Housing of a small air-driven gripper: cylinder, jaw guide and mount in one. Distances run from the rear face, on the piston axis.

- Cylinder: 16 mm bore to 20.5; air to 8 bar through two M5 ports in one narrow face, entering near 8 and 20. Piston seal is 16.4 mm across on the piston before the bore squeezes it.
- Cap: 16.9 mm flange, rear face at 3, held by a 17 × 1 DIN 472 ring.
- Rod 4.98 mm; its O-ring 5 × 1.5, then a bush 2.5 mm long ending at 26, 10.035 mm across and pressed into 10 H7; its fit alone holds the O-ring in.
- Collar 11.98 mm, sliding between 26 and 38. It is part of a wedge whose two crossed hooks, 18 mm across and 7 mm thick in all, drive the jaws. While the jaws go in, the wedge rests at 26 and its hooks' tips stand at 39.2.
- Two jaws side by side, 7.99 mm thick each, feet at 38.5; flanges 4.48 mm high, then grooves 4.2 × 1.5 mm. Each jaw pulls forward with up to 180 N.
- Two M4 through the broad faces, 24 apart at 24.5.
- Four 4 mm round switches along the broad faces.
- Within 34 × 26 × 55 mm; 800 a year.

Pressure, sliding jaws and mounting threads meet in one block, so it is 7075-T6, sawn from flat bar, bored on the lathe, milled and hard anodised for the jaws to slide on. No die pays at 800 a year.

The section is 30.6 × 23.6 mm. Round switch slots, 11.6 mm apart, leave 1.2 mm to the bore. At the 16.8 mm gallery, which keeps the piston seal off the rear air drilling, 0.8 mm remains: 0.8 MPa × 8.4 / 0.8 = 8.4 MPa.

The steps for collar, bush and rod seal measure 12, 10 and 7.6 mm and all open toward the nose, so each piece goes in from there. The jaw guide is a T-slot 16 mm wide. Ribs 1.4 mm high and 3.9 mm long hold the flanges down: 180 N over about 28 mm of rib is 4.6 MPa on average. The cheeks bear on both sides of each rib, which keeps the jaws from rocking.

The part in CadQuery (millimetres):

```python
"""Body."""

from math import radians, tan
import cadquery as cq

EDGE = 0.3  # chamfer on edges and lead-ins
MOUTH = 0.25  # chamfer at a tapped hole
CLEAR = 0.1  # where faces pass without bearing
DRILL_POINT = 140
PITCH = {2: 0.4, 3: 0.5, 4: 0.7, 5: 0.8}  # ISO metric coarse
BODY_W, BODY_T, BODY_L = 30.6, 23.6, 49.5
NOSE_RECESS_D, NOSE_RECESS_DEPTH = 22.6, 2  # centres an accessory
NOSE_M, NOSE_SPAN = 2, 20
NOSE_THREAD, NOSE_DRILLED = 4, 5
GUIDE_FLOOR = 38.5
GUIDE_W = 16
FLANGE_ROOM = 4.5
RIB_L, RIB_H = 3.9, 1.4  # runs in the groove of a jaw
RIB_Y, CHEEK_Y = GUIDE_W / 2 - RIB_H, GUIDE_W / 2  # the cheeks bear on both sides of the ribs, so that the jaws don't rock
RIB_FROM = GUIDE_FLOOR + FLANGE_ROOM
RIB_TO = RIB_FROM + RIB_L
GUIDE_SIDE = [(CHEEK_Y, GUIDE_FLOOR), (CHEEK_Y, RIB_FROM), (RIB_Y, RIB_FROM), (RIB_Y, RIB_TO), (CHEEK_Y, RIB_TO), (CHEEK_Y, BODY_L)]
BORE, BORE_FLOOR = 16, 20.5
SEAT_D, SEAT_DEPTH = 17, 4.15  # takes the cap's flange; its mouth is the rear centring recess
RECESS_DEPTH = 2
RING_GROOVE_D, RING_GROOVE_W = 17.8, 1.1  # DIN 472, 17 x 1
BORE_MOUTH, BORE_LEAD = 16.5, 0.8  # the cone that leads both seals in; they pass the seat and its groove without touching
GALLERY_D, GALLERY_FROM, GALLERY_TO = 16.8, 7.4, 9  # wider than the piston seal, which so passes clear of the opening port's drilling
GALLERY_BACK, GALLERY_LEAD = 0.7, 1.1  # its cones, of 30 and 20 degrees
SEAL_GROOVE_W = 2
ROOM_D, ROOM_FLOOR = 12, 26  # guides the wedge's collar; its floor is the wedge's seat while the jaws go in
BUSH_D = 10
BUSH_L = 2.5
BUSH_AT = ROOM_FLOOR - BUSH_L
GLAND_D, GLAND_MOUTH, GLAND_LEAD = 7.6, 8.1, 0.45  # for the rod seal
GLAND_AT = BUSH_AT - SEAL_GROOVE_W
ROD_HOLE = 5.5
KEYWAY_X, KEYWAY_DEPTH = 10.2, 4  # take the hooks and clock the wedge on its seat
MOUNT_M = 4
FACE_SPAN, FACE_AT = 24, 24.5  # broad faces, 2 x M4
FACE_THREAD = 8  # from either side
REAR_X, REAR_Y = 11, 7.5  # rear face, 2 x M4 on the diagonal of 22 x 15
LUG_T, NOTCH_L, NOTCH_X = 4, 10.5, 8.2  # the tip of a rear screw runs out into the notch
NOTCH_Y = 4.5  # the notch's floor
DOWEL_D, DOWEL_DEPTH, DOWEL_Y = 3, 3, 6.5  # 3 H7 for an ISO 2338 pin
DOWEL_PILOT, DOWEL_DRILLED = 2.8, 3.6
SIDE_SPAN, SIDE_AT, SIDE_THREAD, SIDE_DRILLED = 16, 30, 5, 6.2  # left face, 2 x M4
SLOT_SPAN, SLOT_NECK, SLOT_L = 11.6, 3, 33  # C-slots for 4 mm round switches
SLOT_END = SLOT_L - SLOT_NECK / 2
SLOT_D, SLOT_SUNK, SLOT_NECK_DEPTH = 4.2, 2.1, 3.1  # the switch slides, and lies within the face
TEE_W, TEE_NECK, TEE_LIP, TEE_DEPTH, TEE_L = 6.5, 5.2, 1.3, 5.7, 28  # for T-type switches, 6.2 wide to slide in or 5 to drop in
PORT_M, PORT_THREAD, PORT_DRILLED = 5, 5, 6.3  # for M5 fittings
PORT_Y, CLOSE_PORT_AT = 7, 19
OPEN_PORT_AT = 7.5
PORTS = [(-1, OPEN_PORT_AT), (1, CLOSE_PORT_AT)]  # side of the centre plane, distance from the rear
FEED_D, FEED_Y, FEED_AHEAD, FEED_END = 1, 5.8, 0.7, 4  # drilling from each port into the bore, which limits the speed at the stops
GREASE_M, GREASE_AT, GREASE_THREAD, GREASE_DRILLED = 3, 35.5, 4, 6.5  # into the keyways
WEDGE_T = 7
RAMP_FLOOR = WEDGE_T / 2 + CLEAR  # of the jaw's slot, and the width of a keyway


def core(size):
    """Tap drill of a metric thread."""
    return round(size - PITCH[size], 1)


def point(d):
    """Height of a drill's point."""
    return d / 2 / tan(radians(DRILL_POINT / 2))


def turned(profile):
    """A solid of revolution about Z, from (radius, Z) points."""
    return cq.Workplane("XZ").polyline(profile).close().revolve(360, (0, 0, 0), (0, 1, 0))


def drilled_hole(body, face, places, d, depth):
    """Blind holes that end in the drill's point."""
    tool = turned([(0, 0), (d / 2, 0), (d / 2, -depth), (0, -depth - point(d))]).val()
    return body.copyWorkplane(face).pushPoints(places).cutEach(lambda loc: tool.moved(loc), True)


def chamfered_hole(body, face, places, d, depth, mouth=MOUTH):
    """Threads at their major diameter, or reamed holes, with a chamfered mouth."""
    tool = turned([(0, 0), (d / 2 + mouth, 0), (d / 2, -mouth), (d / 2, -depth), (0, -depth)]).val()
    return body.copyWorkplane(face).pushPoints(places).cutEach(lambda loc: tool.moved(loc), True)


def narrow_face(side):
    """The right (1) or left (-1) face of the body; its own x is the body's Y on the right, and its y the body's Z."""
    return cq.Workplane(cq.Plane((side * BODY_W / 2, 0, 0), xDir=(0, side, 0), normal=(side, 0, 0)))


def broad_face(side):
    """The upper (1) or lower (-1) face of the body; its own y is the body's Z."""
    return cq.Workplane(cq.Plane((0, side * BODY_T / 2, 0), xDir=(-side, 0, 0), normal=(0, side, 0)))


rear = cq.Workplane(cq.Plane((0, 0, 0), xDir=(-1, 0, 0), normal=(0, 0, -1)))
body = cq.Workplane("XY").box(BODY_W, BODY_T, BODY_L, centered=(True, True, False))

# T-slot across the nose
guide = GUIDE_SIDE + [(-y, z) for y, z in reversed(GUIDE_SIDE)]
body = body.cut(cq.Workplane("YZ").polyline(guide).close().extrude(BODY_W / 2, both=True))

# A notch ahead of each rear thread
notch = cq.Workplane("XY", origin=(NOTCH_X, NOTCH_Y, LUG_T)).box(BODY_W / 2, BODY_T / 2, NOTCH_L, centered=False)
body = body.cut(notch).cut(notch.rotate((0, 0, 0), (0, 0, 1), 180))

# Every edge of the six outer faces is chamfered
body = body.faces("<X or >X or <Y or >Y or <Z or >Z").edges().chamfer(EDGE)

body = body.cut(
    turned(
        [
            # Cap seat, groove for the retaining ring and cylinder
            (0, 0),
            (SEAT_D / 2 + EDGE, 0),
            (SEAT_D / 2, EDGE),
            (SEAT_D / 2, RECESS_DEPTH),
            (RING_GROOVE_D / 2, RECESS_DEPTH),
            (RING_GROOVE_D / 2, RECESS_DEPTH + RING_GROOVE_W),
            (SEAT_D / 2, RECESS_DEPTH + RING_GROOVE_W),
            (SEAT_D / 2, SEAT_DEPTH),
            (BORE_MOUTH / 2, SEAT_DEPTH),
            (BORE / 2, SEAT_DEPTH + BORE_LEAD),
            # Gallery into which the opening port leads
            (BORE / 2, GALLERY_FROM - GALLERY_BACK),
            (GALLERY_D / 2, GALLERY_FROM),
            (GALLERY_D / 2, GALLERY_TO),
            (BORE / 2, GALLERY_TO + GALLERY_LEAD),
            (BORE / 2, BORE_FLOOR),
            (ROD_HOLE / 2, BORE_FLOOR),
            # The gland of the rod seal, the seat of the bush and the wedge's room
            (ROD_HOLE / 2, GLAND_AT),
            (GLAND_D / 2, GLAND_AT),
            (GLAND_D / 2, BUSH_AT - GLAND_LEAD),
            (GLAND_MOUTH / 2, BUSH_AT),
            (BUSH_D / 2, BUSH_AT),
            (BUSH_D / 2, ROOM_FLOOR - EDGE),
            (BUSH_D / 2 + EDGE, ROOM_FLOOR),
            (ROOM_D / 2, ROOM_FLOOR),
            (ROOM_D / 2, GUIDE_FLOOR - EDGE),
            (ROOM_D / 2 + EDGE, GUIDE_FLOOR),
            (0, GUIDE_FLOOR),
        ]
    )
)

# A keyway for each hook
body = body.cut(
    cq.Workplane("XY", origin=(0, 0, GUIDE_FLOOR))
    .pushPoints([(KEYWAY_X / 2, RAMP_FLOOR / 2), (-KEYWAY_X / 2, -RAMP_FLOOR / 2)])
    .slot2D(KEYWAY_X, RAMP_FLOOR)
    .extrude(-KEYWAY_DEPTH)
)

# Centring recess in the nose, with a thread in each cheek
nose = cq.Workplane("XY", origin=(0, 0, BODY_L - NOSE_RECESS_DEPTH))
nose_threads = [(0, -NOSE_SPAN / 2), (0, NOSE_SPAN / 2)]
body = body.cut(nose.circle(NOSE_RECESS_D / 2).extrude(NOSE_RECESS_DEPTH))
nose = cq.Workplane(nose.plane)
body = drilled_hole(body, nose, nose_threads, core(NOSE_M), NOSE_DRILLED)
body = body.copyWorkplane(nose).pushPoints(nose_threads).hole(NOSE_M, NOSE_THREAD)

# Rear threads
body = chamfered_hole(body, rear, [(-REAR_X, REAR_Y), (REAR_X, -REAR_Y)], MOUNT_M, LUG_T)
body = drilled_hole(body, rear, [(REAR_X, DOWEL_Y)], DOWEL_PILOT, DOWEL_DRILLED)
body = chamfered_hole(body, rear, [(REAR_X, DOWEL_Y)], DOWEL_D, DOWEL_DEPTH)

# Round switch slots
slots = [(x * SLOT_SPAN / 2, y * (BODY_T / 2 - SLOT_SUNK)) for x in (-1, 1) for y in (-1, 1)]
body = drilled_hole(body, rear, slots, SLOT_D, SLOT_END)

for side in (1, -1):
    # Necks of the round slots
    body = body.cut(
        broad_face(side)
        .pushPoints([(-SLOT_SPAN / 2, 0), (SLOT_SPAN / 2, 0)])
        .slot2D(2 * SLOT_L, SLOT_NECK, 90)
        .extrude(-SLOT_NECK_DEPTH)
    )

    # Through holes, tapped from both broad faces
    face_threads = [(FACE_SPAN / 2, FACE_AT), (-FACE_SPAN / 2, FACE_AT)]
    body = body.copyWorkplane(broad_face(side)).pushPoints(face_threads).hole(core(MOUNT_M), BODY_T / 2)
    body = chamfered_hole(body, broad_face(side), face_threads, MOUNT_M, FACE_THREAD)

    # T-type switch slot and grease port in each narrow face
    body = body.cut(narrow_face(side).slot2D(2 * TEE_L + TEE_NECK, TEE_NECK, 90).extrude(-TEE_LIP))
    body = body.cut(
        narrow_face(side)
        .workplane(offset=-TEE_LIP)
        .slot2D(2 * TEE_L + TEE_W, TEE_W, 90)
        .extrude(TEE_LIP - TEE_DEPTH)
    )
    grease_port = [(RAMP_FLOOR / 2, GREASE_AT)]
    body = drilled_hole(body, narrow_face(side), grease_port, core(GREASE_M), GREASE_DRILLED)
    body = chamfered_hole(body, narrow_face(side), grease_port, GREASE_M, GREASE_THREAD)

# Threads in the left face
side_threads = [(SIDE_SPAN / 2, SIDE_AT), (-SIDE_SPAN / 2, SIDE_AT)]
body = drilled_hole(body, narrow_face(-1), side_threads, core(MOUNT_M), SIDE_DRILLED)
body = chamfered_hole(body, narrow_face(-1), side_threads, MOUNT_M, SIDE_THREAD)

# Air ports in the right face, each with a drilling into the bore
ports = [(side * PORT_Y, at) for side, at in PORTS]
body = body.copyWorkplane(narrow_face(1)).pushPoints(ports).hole(core(PORT_M), PORT_DRILLED)
body = chamfered_hole(body, narrow_face(1), ports, PORT_M, PORT_THREAD)
feeds = [(side * FEED_Y, at + FEED_AHEAD, -PORT_DRILLED) for side, at in PORTS]
body = drilled_hole(body, narrow_face(1), feeds, FEED_D, BODY_W / 2 - PORT_DRILLED - FEED_END)

result = body
```
